This is the everyday vacuum cup for light panels: 0.6 kg, straight lift, factor 2, so it must hold 11.8 N. The supply draws 0.6 bar below atmosphere, and about 65% of the lip's area counts.

Stem dimensions, all from its step downwards: shank 5 mm across; barb 7 mm across, square back at 4 mm; tip at 6.2 mm, where the nose has narrowed to 4.5 mm. The cup must stay on the stem when the sheet lets go. Keep the step at least 7 mm above a held sheet, and the tip off it.

The arm may come down 2 degrees out of square, and gripping may lift the sheet by no more than 3 mm. Thin panels must not close the air passage. Surfaces are clean, dry and as hot as 150 °C. We make 50,000 a year, and they hang beside a black range that fitters mustn't mix them up with.

I start with the lip. At 20 mm it pulls 12.3 N, against the 11.8 N required. A single flat skirt is enough for a 2 degree error: it flattens by 1.0 mm, which allows about 4 degrees and keeps the sheet's rise well under 3 mm.

The skirt is 1.2 mm thick under its 14 mm shoulder and thins to 0.4 mm at the rim, so the edge follows the sheet while the back stays stiff. Six studs, 1.2 mm across and 0.3 mm high, stop a thin panel short of the bore and leave gaps of 2.15 mm for air.

The 4.5 mm bore seals by stretching 11% on the shank. Its 6.1 mm groove has a square ledge that the barb catches under, which replaces a clip. At 10 mm tall, the cup holds the step 9 mm and the tip 2.8 mm clear.

Translucent amber silicone, compression moulded, suits the heat and marks the range.

CAD program (build123d, mm):

```python
"""Amber cup 20, standing on its rim at z = 0 with its bore along z; the stem's step sits on the neck's top, at z = 10."""

from typing import NamedTuple
from build123d import *

class Socket(NamedTuple):
    """The bore of a neck, to ISO 3302-1 class M2, and the host's barbed stem that it is pushed onto."""
    bore: float
    shank: float  # across the stem; the bore seals by its stretch on it
    groove: float  # across the groove in the bore that takes the barb
    barb: float  # across the barb, which has a square back and stretches the groove
    grip: float  # top of the neck to the groove's ledge, and the stem's step to the back of its barb
    seat: float  # length of the groove at its full width
    taper: float  # over this length the groove closes to the bore again, as the barb's nose does


SOCKET_4_5 = Socket(bore=4.5, shank=5, groove=6.1, barb=7, grip=4, seat=0.8, taper=1.4)


class Size(NamedTuple):
    lip: float  # across the sealing rim
    neck: float  # across the neck
    socket: Socket
    height: float  # rim to the top of the neck
    skirt: float  # rim to the root of the neck
    shoulder: float  # across the flat top of the skirt; 0 where the skirt springs from the neck
    riser: float  # height of the low step round the shoulder; 0 where the skirt runs right up to it
    root: float  # radius from the neck into the shoulder or skirt
    bead: bool  # a low ridge round the upper neck
    rim: float  # thickness of the lip at its edge
    back: float  # thickness at the neck's root and under the shoulder; from there the skirt only thins
    stud: float  # across a support stud


AMBER_20 = Size(lip=20, neck=9.8, socket=SOCKET_4_5, height=10, skirt=2.5, shoulder=14, riser=0, root=0.7,
                bead=True, rim=0.4, back=1.2, stud=1.2)
TOP_RADIUS = 0.4  # outer edge of the neck's top
SHOULDER_RADIUS = 0.5  # shoulder into skirt
RISER_BLEND = 1.5  # foot of the shoulder's step into the skirt
LEAD_IN = 0.3  # radius that guides the stem into the bore
BEAD_DROP = 1.6  # top of the neck to the middle of the bead
BEAD_WIDTH = 1.8
BEAD_RISE = 0.2
GROOVE_RADIUS = 0.3  # roots of the groove; the edge of its ledge stays square to hold the barb
MOUTH = 0.3  # radius from the chamber's flat ceiling into the bore
CEILING_BLEND = 1  # ceiling into the cone under the skirt
LAND = 0.3  # flat sealing band under the rim
STUDS = 6  # they grip the sheet, keep it out of the bore and let air pass between them
STUD_HEIGHT = 0.3  # below the ceiling
STUD_GAP = 0.2  # from the radius of the mouth to a stud
STUD_RADIUS = 0.1  # edge of a stud's end
STUD_ROOT = 0.15  # radius from a stud into the ceiling


def stroke(s):
    """How far the skirt flattens before the studs meet the work."""
    return s.skirt - s.back - STUD_HEIGHT


def stud_circle(s):
    """Radius to the middle of the studs, which stand under the wall of the neck."""
    return s.socket.bore / 2 + MOUTH + STUD_GAP + s.stud / 2


def corner(sketch, r, z):
    """The corner of a half section at radius r and height z."""
    return sketch.vertices().sort_by_distance((r, z, 0))[0]


def half_section(s):
    """Neck with its grooved bore, thick back and tapering skirt, with the radius along x and the height along y."""
    lip, neck, bore, groove = s.lip / 2, s.neck / 2, s.socket.bore / 2, s.socket.groove / 2
    ledge = s.height - s.socket.grip
    seat = ledge - s.socket.seat
    ceiling, hollow = (s.shoulder or s.neck) / 2, s.skirt - s.back
    shoulder = [(s.shoulder / 2, s.skirt)] if s.shoulder else []
    riser = [(s.shoulder / 2 + s.riser, s.skirt - s.riser)] if s.riser else []
    with BuildSketch() as section:
        Polygon((bore, hollow), (ceiling, hollow), (lip - LAND, 0), (lip, 0), (lip, s.rim), *riser, *shoulder,
                (neck, s.skirt), (neck, s.height), (bore, s.height),
                (bore, ledge), (groove, ledge), (groove, seat), (bore, seat - s.socket.taper), align=None)
        fillet(corner(section, neck, s.height), TOP_RADIUS)
        fillet(corner(section, neck, s.skirt), s.root)
        fillet(corner(section, bore, s.height), LEAD_IN)
        fillet([corner(section, groove, z) for z in (ledge, seat)], GROOVE_RADIUS)
        fillet(corner(section, bore, hollow), MOUTH)
        fillet(corner(section, ceiling, hollow), CEILING_BLEND)
        if s.shoulder:
            fillet(corner(section, *shoulder[0]), SHOULDER_RADIUS)
        if s.riser:
            fillet(corner(section, *riser[0]), RISER_BLEND)
        if s.bead:
            middle = s.height - BEAD_DROP
            low, high = (neck, middle - BEAD_WIDTH / 2), (neck, middle + BEAD_WIDTH / 2)
            with BuildLine():
                ThreePointArc(low, (neck + BEAD_RISE, middle), high)
                Line(high, low)
            make_face()
    return section.sketch


s = AMBER_20

with BuildPart() as moulding:
    revolve(Plane.XZ * half_section(s), Axis.Z)

    # Support studs round the bore, their ends in one plane
    with BuildSketch(Plane.XY.offset(stroke(s))):
        with PolarLocations(stud_circle(s), STUDS):
            Circle(s.stud / 2)
    extrude(amount=STUD_HEIGHT)
    stud_ends, stud_roots = moulding.edges(Select.LAST).filter_by(GeomType.CIRCLE).group_by(Axis.Z)
    fillet(stud_roots, STUD_ROOT)
    fillet(stud_ends, STUD_RADIUS)

result = moulding.part
```
